This is the front half of a ball that houses the camera of a toy quadcopter and tilts by hand on a fixed bracket. From the ball's centre, the rear half meets it in the upright plane through the pivot. A 1.7 x 6 mm tapping screw comes through the rear half 7.5 mm below centre. The bracket's pin enters from one side: 5.6 mm across beyond 13.9 mm, carrying an O-ring 6.2 mm across at 15.3, and 3 mm across at 10.7. Between the two, a collar 7.8 mm across, from 12.3 to 13.55, keeps the ball from sliding off. A finger on the pin at 12.85, 4.4 mm wide and 6.5 long, points straight back when the camera is level and must stop it at 60 degrees down. The bracket leaves 17.65 mm sideways and 18.4 above. The camera's board is 19 mm wide, from 4.6 below to 10 above centre, its face 5 mm forward; a 7 mm lens barrel ends at 18.9. It gives off 0.8 W, and its lead, 1.6 mm thick, leaves along the pivot's axis on the side away from the pin. The presses fill no stiff wall under 0.9 mm. 100,000 yearly.

Splitting the ball through its pivot lets the two halves close round the bracket's pin, so nothing has to be threaded in. The half is moulded ABS, 35 mm across, with the 0.9 mm wall that the presses allow.

Saddles inside carry half of each bore. The 5.8 mm bore squeezes the O-ring by about 0.2 mm a side, and that friction holds the tilt. A second bore, 3.15 mm, steadies the ball on the pin's thin end and keeps the picture level. A stop near the larger saddle has its face sloped to lie flat against the finger at 60 degrees.

Ribs with steps, 5.05 mm ahead of centre, locate the camera's board. The lens looks through a 7.2 mm hole in a bezel 14 mm across, which stands 0.6 mm beyond the barrel and protects it. Eight slots, above and below the bezel, let out the 0.8 W.

Three tips reach 1.2 mm past the seam to line up the rear half, and one boss below the lens takes the screw that closes the ball.

CAD program (FreeCAD, mm):

```python
"""Camera front. Built face up: +z is the way it looks, +y is up."""

from math import radians, sin, tan

import FreeCAD as App
import Part
from FreeCAD import Vector

WALL, RIB = 0.9, 1
DRAFT = 0.7  # on ribs and bosses
PLAY = 0.1
SCREW = dict(pilot=1.35, boss=3.4)
BALL_D = 35
BEZEL_D, BEZEL_Y, BARREL_D = 14, 19.5, 7
CAMERA_SCREW_Z = -7.5
PIVOT_BORE = 5.8
SADDLE_X = 13.9
JOURNAL_BORE = 3.15
JOURNAL_X = 10.7
CAMERA_VENT, CAMERA_VENT_AT, CAMERA_VENT_ANGLES = (5.2, 1.6), 12.3, (60, 79, 101, 120)  # above and below the lens
FINGER_W = 4.4
STOP_AT = 6.2
STOP_T = 1.6
TILT = 60
MODULE_W = 19
MODULE_FRONT = -5

ORIGIN = Vector(0, 0, 0)
X, Y, Z = Vector(1, 0, 0), Vector(0, 1, 0), Vector(0, 0, 1)


def lean(height, angle=DRAFT):
    return abs(height) * tan(radians(angle))


def post(d, root, tip, draft=DRAFT):
    """A round boss or core pin, d across at its tip."""
    base, axis = Vector(0, 0, root), Vector(0, 0, 1 if tip > root else -1)
    if not draft:
        return Part.makeCylinder(d / 2, abs(tip - root), base, axis)
    return Part.makeCone(d / 2 + lean(tip - root, draft), d / 2, abs(tip - root), base, axis)


def pin(d, start, end):
    return post(d, start, end, 0)


def rib(width, length, root, tip):
    """A drafted block, width x length at its tip, which is below its root."""
    more = lean(tip - root)
    x, y = width / 2, length / 2
    wedge = Part.makeWedge(-x, tip, -y, -y - more, -x - more, x, root, y, y + more, x + more)
    return wedge.rotated(ORIGIN, X, 90)  # a wedge tapers along y


def at(shape, x, y):
    return shape.translated(Vector(x, y, 0))


def polar(shape, radius, angle):
    return at(shape, radius, 0).rotated(ORIGIN, Z, angle)


def slot(length, width, height):
    """A slot along x, rounded at its ends, built up from z = 0."""
    x, r = (length - width) / 2, width / 2
    a, b, c, d = Vector(-x, -r, 0), Vector(x, -r, 0), Vector(x, r, 0), Vector(-x, r, 0)
    outline = Part.Wire([
        Part.LineSegment(a, b).toShape(),
        Part.Arc(b, Vector(x + r, 0, 0), c).toShape(),
        Part.LineSegment(c, d).toShape(),
        Part.Arc(d, Vector(-x - r, 0, 0), a).toShape(),
    ])
    return Part.Face(outline).extrude(Vector(0, 0, height))


def ball_half(radius):
    """Half of the camera's ball, built along +z; y is up on the camera's front and down on its back, x its pivot."""
    return Part.makeSphere(radius, ORIGIN, Z, 0, 90, 360).rotated(ORIGIN, Z, 100)


def ball_room():
    """The hollow of a half, less the two saddles that carry the pivot."""
    room = ball_half(BALL_D / 2 - WALL)
    room = room.cut(at(rib(6, 8.6, BALL_D / 2, 0), SADDLE_X + 3, 0))
    return room.cut(at(rib(RIB, 6.6, BALL_D / 2, 0), JOURNAL_X, 0))


def seam_holes():
    """The pivot's two bores and the lead's notch, all in the ball's seam."""
    bores = [pin(PIVOT_BORE, SADDLE_X - 1, BALL_D), pin(JOURNAL_BORE, JOURNAL_X - 1, JOURNAL_X + 1), pin(2, 3 - BALL_D / 2, -BALL_D)]
    return [bore.rotated(ORIGIN, Y, 90) for bore in bores]


def flank(y):
    return (FINGER_W / 2 + PLAY) / sin(radians(TILT)) + y / tan(radians(TILT))


board, stop = -MODULE_FRONT + 0.05, (-STOP_AT + STOP_T / 2, -STOP_AT - STOP_T / 2)

room = ball_room().fuse(post(BEZEL_D - 2.6, 12, BEZEL_Y - 2.2, 2)).removeSplitter()
ribs = [at(post(SCREW["boss"], BALL_D / 2, 0), 0, CAMERA_SCREW_Z)]
for side in (1, -1):  # the module lies on the steps of these ribs
    for y in (7.5, -3):
        ribs.append(at(rib(8, RIB, BALL_D / 2, board), side * (MODULE_W / 2 + 2.5), y))
    ribs.append(at(rib(8, RIB, board, 0), side * (MODULE_W / 2 + 4.2), 7.5))
for angle in (90, 270, 200):
    ribs.append(polar(rib(3.6, RIB, 9, 0), BALL_D / 2 - 1.5, angle))
ribs.append(at(rib(5, STOP_T, BALL_D / 2, 0), SADDLE_X + 1, -STOP_AT))
for tool in ribs:
    room = room.cut(tool)
room = room.removeSplitter()

bezel = post(BEZEL_D, 12, BEZEL_Y, 4)
bezel = bezel.makeChamfer(0.6, [e for e in bezel.Edges if e.CenterOfMass.z > BEZEL_Y - 0.01])
front = ball_half(BALL_D / 2).fuse(bezel).removeSplitter()
front = front.cut(room)
front = front.cut(post(BARREL_D + 0.2, BEZEL_Y, BEZEL_Y - 1.2, 55))
front = front.cut(pin(BARREL_D + 0.2, 12, BEZEL_Y))
for angle in CAMERA_VENT_ANGLES:  # vents
    for side in (1, -1):
        front = front.cut(polar(slot(*CAMERA_VENT, BALL_D / 2), CAMERA_VENT_AT, side * angle))
for angle in (90, 200, 270):  # tips that locate the back
    tip = Part.makeBox(2.1, RIB, 1.2, Vector(-1.05, -RIB / 2, -1.2))
    front = front.fuse(polar(tip, BALL_D / 2 - 2.25, angle))
# the stop for looking down, sloped to the finger's flank
corners = [(y, 0) for y in stop] + [(y, flank(y)) for y in stop[::-1]]
outline = Part.makePolygon([Vector(SADDLE_X - 1.5, y, z) for y, z in corners + corners[:1]])
front = front.fuse(Part.Face(outline).extrude(Vector(2, 0, 0))).removeSplitter()
for bore in seam_holes():
    front = front.cut(bore)
front = front.cut(at(pin(SCREW["pilot"], 0, 8), 0, CAMERA_SCREW_Z))

result = front.removeSplitter()
Part.show(result)
```
